Inside a cable drum, four rods pull two side walls against the ends of a core tube, so that the walls can't work loose as cable is wound. The tube is 200 mm long between the walls, with a bore of 114 mm. Each rod's axis lies 52.9 mm from the drum's axis, and each wall is 4 mm thick with a 5.5 mm hole there for an M5 x 12 screw. Tabs on the tube carry the drum's torque, so the rods only clamp. 240 rods a year are needed.

A rod as long as the tube might touch both walls before the tube does, and then nothing would be clamped. I make it 199.8 mm long. The screws draw the walls onto the tube first, and the 0.2 mm left over is taken up as clamping.

The tube's bore leaves room for 8.2 mm at this position, so 8 mm round bar fits with 0.1 mm to spare. It leaves 1.5 mm of wall round an M5 thread. 6061 is enough, because the rod sees only the screws' pull and no torque.

Each end has 10 mm of thread. The screw enters 8 mm after passing the wall, so it never bottoms. The rod is sawn, faced to length and tapped at both ends; the length is the only size that needs care. Small chamfers of 0.4 mm take off the burrs.

The model, in build123d:

```python
"""Tie rod."""

from build123d import *

DRUM_W = 200
CORE_NIP = 0.2
TIE_D = 8
TIE_L = DRUM_W - CORE_NIP
TIE_THREAD = (5, 10)
PITCH = {3: 0.5, 4: 0.7, 5: 0.8, 6: 1}  # ISO metric coarse
Z = Vector(0, 0, 1)
CUT = Mode.SUBTRACT


def seat(point, out=Z, x=None):
    """A place whose z points out of a face."""
    return Plane(origin=Vector(point), x_dir=x, z_dir=out).location


def bosses(points, d, height, out=Z):
    with Locations(*[seat(p, out) for p in points]):
        Cylinder(d / 2, height, align=(Align.CENTER, Align.CENTER, Align.MIN))


def holes(points, d, depth, out=Z):
    with Locations(*[seat(p, out) for p in points]):
        Cylinder(d / 2, depth, align=(Align.CENTER, Align.CENTER, Align.MAX), mode=CUT)


def tapped(points, m, depth, out=Z):
    """Blind threads; the core hole runs three pitches deeper."""
    holes(points, m, depth, out)
    holes(points, m - PITCH[m], depth + 3 * PITCH[m], out)


def tapped_rod(d, length, m, depth):
    with BuildPart() as rod:
        bosses([(0, 0, 0)], d, length)
        chamfer(rod.edges().filter_by(GeomType.CIRCLE), 0.4)
        tapped([(0, 0, 0)], m, depth, -Z)
        tapped([(0, 0, length)], m, depth)
    return rod.part


result = tapped_rod(TIE_D, TIE_L, *TIE_THREAD)
```
